Each track's front idler hangs in a sliding fork inside the track beam. This is one of the fork's two side legs; 2,000 are needed a year.

Datum: the idler's axle.
- The axle is 126 mm long between the legs, with an M12 thread in each end.
- The fork's rear plate, 126 mm wide, 50 mm high and 20 mm thick, is joined between the legs. Its rear face is 150 mm behind the axle.
- Greased rails above and below, 60.8 mm apart, guide the fork fore and aft. The upper pair carries the machine's weight.
- The beam's walls are 148 mm apart inside, and nothing may catch on them.
- Per leg: 7.2 kN of thrust along the rails and 2.8 kN upward on the upper rail.
- Mud and water get in.

The rails set the height: 60 mm leaves 0.8 mm of play. The walls set the thickness. Two 10 mm legs outside a 126 mm axle make 146 mm, so 1 mm stays free on each side, and the walls keep the fork straight.

With that little room a bolt head would scrape, so the 13 mm axle hole is countersunk to 27.5 mm and the M12 screw's head lies below the surface.

The leg is laser-cut from S355 plate. It runs from 30 mm ahead of the axle to 150 mm behind it, flush with the rear plate, whose lower height leaves 5 mm above and below for a weld. Thrust is no problem: even across the countersunk hole, 7,200 N / 417 mm² = 17 MPa. The front corners are rounded to 8 mm.

The part in FreeCAD (millimetres):

```python
"""Fork leg."""

import FreeCAD as App
import Part
from FreeCAD import Vector

LUG_T = 10
PITCH = 60
TEETH = 14
LINKS = 44
WHEEL_Y = PITCH * (LINKS - TEETH) / 4
FORK_H = 60
FORK_Y = -300
FORK_SINK = 27.5

back = FORK_Y + WHEEL_Y

leg = Part.makeBox(back + 30, FORK_H, LUG_T, Vector(-30, -FORK_H / 2, 0))
corners = [
    e for e in leg.Edges
    if e.BoundBox.XMax < -29.9 and e.BoundBox.ZLength > LUG_T / 2
]
leg = leg.makeFillet(8, corners)

hole = Part.makeCylinder(13 / 2, LUG_T)
sink_depth = (FORK_SINK - 13) / 2  # 90 degree countersink
sink = Part.makeCone(
    13 / 2, FORK_SINK / 2, sink_depth, Vector(0, 0, LUG_T - sink_depth)
)

result = leg.cut(hole).cut(sink).removeSplitter()
Part.show(result)
```
